This piece closes the rear of a four-vane air motor (6 bar, 12,000 rpm, oiled air), admits the air and holds the rotor's 8 x 22 x 7 rear bearing; 1,000 a year. With depths from the cylinder's end and angles from the sealing line, it fits a 37 mm housing bore; the bearing starts at 3 mm, behind a 10.9 mm spacer; a 2 mm pin to the cylinder sits at 14.7 mm radius, 0°; the cylinder's inlet pocket is 4 mm wide at 13.7 mm radius, -30 to -82°; its exhaust arrives through three rim recesses outside 16.8 mm radius, each at least 80° wide and centred on 0, 120 and 240°; and an air guide, 32.4 mm bore stepping to 28.6 mm, clamps at 8 mm, with supply inside and exhaust outside. The drum runs 0.03 mm away, the vanes' inner edges, with corners cut 2.5 mm, move between 4.7 and 7.3 mm radius and need air from -30 to -160°, and supply and exhaust need 28 and 90 mm².

With the drum only 0.03 mm away and vanes sliding past, the front face must be flat and kind to a touch. I use bronze CuSn12, turned, milled and then lapped. Rim and bearing pocket are cut in one chucking, so the rotor keeps its place in the cylinder.

Supply comes through a curved port 2.5 mm wide at 13 mm radius: 11.8 x 2.5 + 4.9 = 34 mm². At the face it widens to match the cylinder's pocket. A slanting groove leads on to a kidney groove between 6.3 and 8.3 mm radius. The vanes' cut corners reach at least 4.7 + 2.5 = 7.2 mm, so air gets under them even when they are barely out.

Three recesses in the rim pass the exhaust, over 120 mm² together. An O-ring groove on the 32.3 mm spigot parts it from the supply. The bearing's outer ring rests on a ledge 0.5 mm high, which keeps the turning inner ring off the web. Three grooves, 0.8 mm deep, lead leaking air round the bearing.

The part in OpenSCAD (millimetres):

```openscad
// Rear plate.

$fn = 96;
eps = 0.01;

PILOT = 0.015;  // the rim's clearance in the housing bore, on the diameter
PRESS = 0.004;  // the bearing's interference in its pocket, on the diameter
PLAY = 0.1;
DRILL_POINT = 118 / 2;
BYPASSES = 3;  // grooves along a bearing's seat lead leaking air past it
BYPASS_DEPTH = 0.8;
MOTOR_BEARING = [8, 22, 7, 12.5];  // 608
PIN_D = 2;
GLAND_DEPTH = 1.15;
GLAND_W = 2;
BODY_D = 41;
MOTOR_D = 37;
WEB = 3;
WEB_HOLE = 11;
PLATE_L = WEB + MOTOR_BEARING[2];
FLANGE_D = MOTOR_D - PILOT;
FLANGE_L = 3.5;
INLET_FROM = -30;
INLET_TO = -82;
INLET_PORT = [13, INLET_FROM, INLET_TO, 2.5];  // arc slots: radius, from, to, width
INLET_POCKET = [13.7, INLET_FROM, INLET_TO, 4];
KIDNEY = [7.3, INLET_FROM, -160, 2];  // feeds air under the vanes over their whole way out
KIDNEY_FEED = [[INLET_PORT[0], -65], [KIDNEY[0], INLET_FROM]];  // aslant, so that no vane drops in
RECESSES = 3;  // exhaust ways past the flanges
RECESS = [20.8, 40, -40, 8];
KIDNEY_DEPTH = 1.5;
FEED_DEPTH = 2.5;
REAR_PIN_R = 14.7;
PIN_SEAT = 2.8;
PLATE_PIN_HOLE = [PIN_D, PIN_SEAT + 0.5];
PLATE_HUB_D = 25.5;
LEDGE_D = 18.5;  // the ledge seats the rear bearing's outer ring
LEDGE = 0.5;
REAR_BYPASS = [MOTOR_BEARING[1], 4, WEB - LEDGE, PLATE_L];  // seat, cutter, from, to
SKIRT_BORE = 32.4;
PLATE_SPIGOT_Z = 8;
REAR_PLATE_GLAND = [SKIRT_BORE - 2 * GLAND_DEPTH, 5, 5 + GLAND_W];  // root, from, to

// outlines: diameter, z, chamfer
REAR_PLATE_OUT = [
    [FLANGE_D, 0, 0.3], [FLANGE_D, FLANGE_L, 0.3],
    [SKIRT_BORE - PLAY, FLANGE_L], [SKIRT_BORE - PLAY, PLATE_SPIGOT_Z, 0.4],
    [PLATE_HUB_D, PLATE_SPIGOT_Z], [PLATE_HUB_D, PLATE_L, 0.3]
];
REAR_PLATE_IN = [
    [WEB_HOLE, 0], [WEB_HOLE, WEB - LEDGE],
    [LEDGE_D, WEB - LEDGE], [LEDGE_D, WEB],
    [MOTOR_BEARING[1] - PRESS, WEB], [MOTOR_BEARING[1] - PRESS, PLATE_L, 0.3]
];

function polar(radius, angle) = radius * [cos(angle), sin(angle)];
function reversed(list) = [for (i = [len(list) - 1 : -1 : 0]) list[i]];
function corner(p) = [p[0] / 2, p[1]];
function toward(from, to, size) = from + (to - from) / norm(to - from) * size;

// The (radius, z) corners of an outline, with its chamfers cut.
function chamfered(outline) = let (n = len(outline)) [
    for (i = [0 : n - 1])
        let (p = outline[i], c = corner(p))
        each len(p) > 2
            ? [toward(c, corner(outline[(i + n - 1) % n]), p[2]),
               toward(c, corner(outline[(i + 1) % n]), p[2])]
            : [c]
];

module turned(outside, inside) {
    rotate_extrude()
        polygon(chamfered(concat(outside, reversed(inside))));
}

module groove(root, start, end, open_to = BODY_D + 1) {
    rotate_extrude()
        translate([root / 2, start])
            square([(open_to - root) / 2, end - start]);
}

// A blind hole up from z = 0, with its 118 degree point.
module drill(d, depth) {
    rotate_extrude()
        polygon([[0, -eps], [d / 2, -eps], [d / 2, depth],
                 [0, depth + d / 2 / tan(DRILL_POINT)]]);
}

module arc_slot(slot, steps = 48) {
    radius = slot[0];
    start = slot[1];
    end = slot[2];
    width = slot[3];
    polygon(concat(
        [for (i = [0 : steps]) polar(radius + width / 2, start + (end - start) * i / steps)],
        [for (i = [0 : steps]) polar(radius - width / 2, end + (start - end) * i / steps)]
    ));
    for (a = [start, end])
        rotate(a) translate([radius, 0]) circle(d = width);
}

// Cuts a 2D shape into the front face.
module sink(depth) {
    translate([0, 0, -eps])
        linear_extrude(depth + eps)
            children();
}

module recesses(slot, length) {
    for (k = [0 : RECESSES - 1])
        rotate(k * 360 / RECESSES)
            sink(length + eps) arc_slot(slot);
}

module bypasses(seat, cutter, start, end) {
    for (k = [0 : BYPASSES - 1])
        rotate(k * 360 / BYPASSES)
            translate([(seat - cutter) / 2 + BYPASS_DEPTH, 0, start])
                cylinder(d = cutter, h = end - start + eps);
}

difference() {
    turned(REAR_PLATE_OUT, REAR_PLATE_IN);
    groove(REAR_PLATE_GLAND[0], REAR_PLATE_GLAND[1], REAR_PLATE_GLAND[2]);
    recesses(RECESS, FLANGE_L);
    bypasses(REAR_BYPASS[0], REAR_BYPASS[1], REAR_BYPASS[2], REAR_BYPASS[3]);
    sink(PLATE_L + eps) arc_slot(INLET_PORT);
    sink(FEED_DEPTH) arc_slot(INLET_POCKET);
    sink(KIDNEY_DEPTH) {
        arc_slot(KIDNEY);
        // joins the kidney to the port
        hull()
            for (end = KIDNEY_FEED)
                translate(polar(end[0], end[1])) circle(d = KIDNEY[3]);
    }
    translate([REAR_PIN_R, 0, 0])
        drill(PLATE_PIN_HOLE[0], PLATE_PIN_HOLE[1]);
}
```
